- Core of a bottle cap: it closes the mouth and carries the handle. Heights from the mouth's rim, diameters in mm.
- Mouth: 42.4 bore down to −2.5, then a cone, 30° from the axis, on which the gasket seals, to 40 bore from −4.6 down; rolled thread 37 over crests, 4 pitch, single right-hand, 1.75 turns, centre from −15.3 to −8.3. The rim is flat from 44.9 to 46.0.
- Gasket: 35.2 bore, 2.8 wide, 5 high, top at 0.
- Steel cover, 0.4 thick: 46.70 bore, rim at 2.5, two opposite 6.2 holes at 14. It must turn with this part.
- Lid: 46.3 wide, seated at 22.5, with a spigot 44.4 wide and 1.5 deep.
- Handle: 3.8 wire ends on one axis at 14, reaching 4.9 inside the cover's 47.5 outside. They must not touch steel.
- Loads: 60 N on the handle, 70 N from pressure, 4 N·m twist.
- Drinks to 100 °C; little heat may pass, and no water may collect.
- 100,000 a year.

Hot drinks, low conduction and a moulded thread point to polypropylene. It is injection moulded with walls near 2 mm, around a hollow that the lid closes.

The 36 mm core reaches 20 mm into the neck. Its thread stands 1.5 mm high for two turns and overlaps the neck's by 1.0 mm a side. Play of 0.5 mm in the bore covers hot swelling of about 0.2 mm. A groove 5.8 mm high holds the gasket, and the flange above lands on the rim and limits its squeeze.

Two mould splits form thread, groove and sockets; their parting lines cross the groove and must be free of flash. The sockets, 4.1 × 5.1 mm, lie in solid posts, since pockets there would hold water. The cover hides the sink marks.

Each socket ends in a 6 mm bush that snaps into the cover and keys it. At 4 N·m the bushes could see 35 MPa, about yield, if the press fit gave nothing. That needs a test.

CAD program (CadQuery, mm):

```python
"""Plug."""

import math
import cadquery as cq

SHEET = 0.4  # thickness of the steel cover
GRIP = 0.04  # radial interference of the cover on the head
BORE_R = 20
CAP_R = 23.75
FLANGE_R, FLANGE_H, FLANGE_EDGE = 23.9, 2.5, 1
HEAD_R, HEAD_H = CAP_R - SHEET + GRIP, 22.5
WALL, DRAFT = 2, 1  # of the plug and its lid
LEAD_IN = 6.5  # the head's taper leads the cover on, and lets the air out through its holes until it is home
LID_PLAY, SPIGOT_H = 0.2, 1.5  # the lid stays clear of the cover, whose rim seats on the flange
LID_R = CAP_R - SHEET - LID_PLAY
SPIGOT_R = HEAD_R - 1.2
CORE_R, REACH = 18, 20
HOLLOW_R = CORE_R - WALL
GROOVE_H, COLLAR_H = 5.8, 1
PITCH, THREAD_DEPTH, FLANK, CREST_EDGE, ROOT_EDGE = 4, 1.5, 30, 0.6, 0.8
PITCH_R, TOOTH_W = (BORE_R + CORE_R) / 2, 1.7  # 0.5 of radial play, for the plug swells when hot
PLUG_TURNS = 2
THREAD_Z = -17
RUN_OUT = 60  # degrees over which each end of a thread sinks into its wall
CREST_R = CORE_R + THREAD_DEPTH
WIRE_D, PIVOT_H = 3.8, 14
SOCKET_D, SOCKET_DEPTH = WIRE_D + 0.3, 5.1  # each tip is 4.9 in, with 0.2 of end play
POST_W, SOCKET_FLOOR = 6.5, 1.2  # solid, so that no pocket holds wash water; the cover hides their sink
BUSH_D, BUSH_RAMP = 6, 1.5  # each socket ends in a bush that snaps into the cover, and so clocks and keys it
LEAN = math.tan(math.radians(DRAFT))
PLUG = [
    (0, -REACH, 0),
    (CORE_R, -REACH, 1),
    (CORE_R, -GROOVE_H - COLLAR_H, 0.5),
    (CREST_R, -GROOVE_H - COLLAR_H, 0),
    (CREST_R, -GROOVE_H, 0),
    (CORE_R, -GROOVE_H, 0.6),
    (CORE_R, 0, 0.6),
    (FLANGE_R, 0, FLANGE_EDGE),
    (FLANGE_R, FLANGE_H, 0),
    (HEAD_R, FLANGE_H, 0),
    (HEAD_R, HEAD_H - LEAD_IN, 0),
    (LID_R, HEAD_H, 0),
    (SPIGOT_R, HEAD_H, 0),
    (SPIGOT_R, HEAD_H - SPIGOT_H, 0),
    (HEAD_R - WALL, HEAD_H - SPIGOT_H, 0),
    (HEAD_R - WALL - LEAN * (HEAD_H - WALL), WALL, 1),
    (HOLLOW_R, WALL, 1),
    (HOLLOW_R - LEAN * REACH, WALL - REACH, 1),
    (0, WALL - REACH, 0),
]
BUSH = [  # its face is flush with the cover, and its top is a ramp for the cover's rim
    (0, PIVOT_H - BUSH_D, 0),
    (CAP_R, PIVOT_H - BUSH_D, 0),
    (CAP_R, PIVOT_H + BUSH_D / 2 - BUSH_RAMP, 0),
    (CAP_R - SHEET, PIVOT_H + BUSH_D / 2, 0),
    (0, PIVOT_H + BUSH_D / 2, 0),
]


def skin(rows):
    """The closed line through the rows, with its corners rounded."""
    line = cq.Workplane("XZ").moveTo(*rows[0][:2])
    for before, (x, y, radius), after in zip(rows, rows[1:], rows[2:]):
        if radius == 0:
            line = line.lineTo(x, y)
            continue
        corner = cq.Vector(x, y, 0)
        back = (cq.Vector(before[0], before[1], 0) - corner).normalized()
        ahead = (cq.Vector(after[0], after[1], 0) - corner).normalized()
        half = back.getAngle(ahead) / 2
        start = corner + back * (radius / math.tan(half))
        middle = corner + (back + ahead).normalized() * (radius / math.sin(half) - radius)
        end = corner + ahead * (radius / math.tan(half))
        line = line.lineTo(start.x, start.y).threePointArc((middle.x, middle.y), (end.x, end.y))
    return line.lineTo(*rows[-1][:2]).close()


def moulding(rows):
    """A round solid with that half section."""
    return skin(rows).revolve(360, (0, 0, 0), (0, 1, 0))


def thread(wall_r, way, z, turns, thinner=0):
    """A ridge with round crest and roots that starts on +Y at height z, and runs out at both ends.

    It stands outward (way 1) or inward (-1) on the wall; thinner gives the hollow back of a rolled ridge.
    """
    flank = math.radians(FLANK)
    half = lambda r: TOOTH_W / 2 - thinner / math.cos(flank) - way * (r - PITCH_R) * math.tan(flank)
    crest_r, root_r, back_r = (wall_r + way * (rise - thinner) for rise in (THREAD_DEPTH, -0.03, -0.3))
    foot = PITCH / 2 - 0.05
    side = [(back_r, foot, 0), (root_r, foot, 0), (root_r, half(root_r), ROOT_EDGE + thinner), (crest_r, half(crest_r), CREST_EDGE - thinner)]
    section = skin(side + [(r, -h, edge) for r, h, edge in reversed(side)]).val()

    end = round(360 * turns)
    sunk = lambda angle: (THREAD_DEPTH + 0.1) * max(0, 1 - min(angle, end - angle) / RUN_OUT) ** 2
    places = [
        cq.Location((0, 0, z + PITCH * angle / 360), (0, 0, 1), 90 + angle) * cq.Location((-way * sunk(angle), 0, 0))
        for angle in range(0, end + 1, 15)
    ]
    return cq.Solid.makeLoft([section.moved(place) for place in places])


plug = moulding(PLUG).union(cq.Workplane(obj=thread(CORE_R, 1, THREAD_Z, PLUG_TURNS)))

# Two posts inside the head carry the handle's blind sockets
post_section = cq.Sketch().rect(SOCKET_DEPTH, POST_W).vertices().fillet(0.8)
post_x = CAP_R - SOCKET_FLOOR - SOCKET_DEPTH / 2
for side in (1, -1):
    pivot = cq.Plane(origin=(side * CAP_R, 0, PIVOT_H), xDir=(0, -side, 0), normal=(-side, 0, 0))
    bush = cq.Workplane(pivot).circle(BUSH_D / 2).extrude(WALL).intersect(moulding(BUSH))
    post = (
        cq.Workplane("XY", origin=(side * post_x, 0, WALL))
        .placeSketch(post_section)
        .extrude(PIVOT_H + SOCKET_D / 2, taper=DRAFT / 2)
    )
    socket = cq.Workplane(pivot).circle(SOCKET_D / 2).extrude(SOCKET_DEPTH)
    plug = plug.union(bush).union(post).cut(socket)

result = plug
```
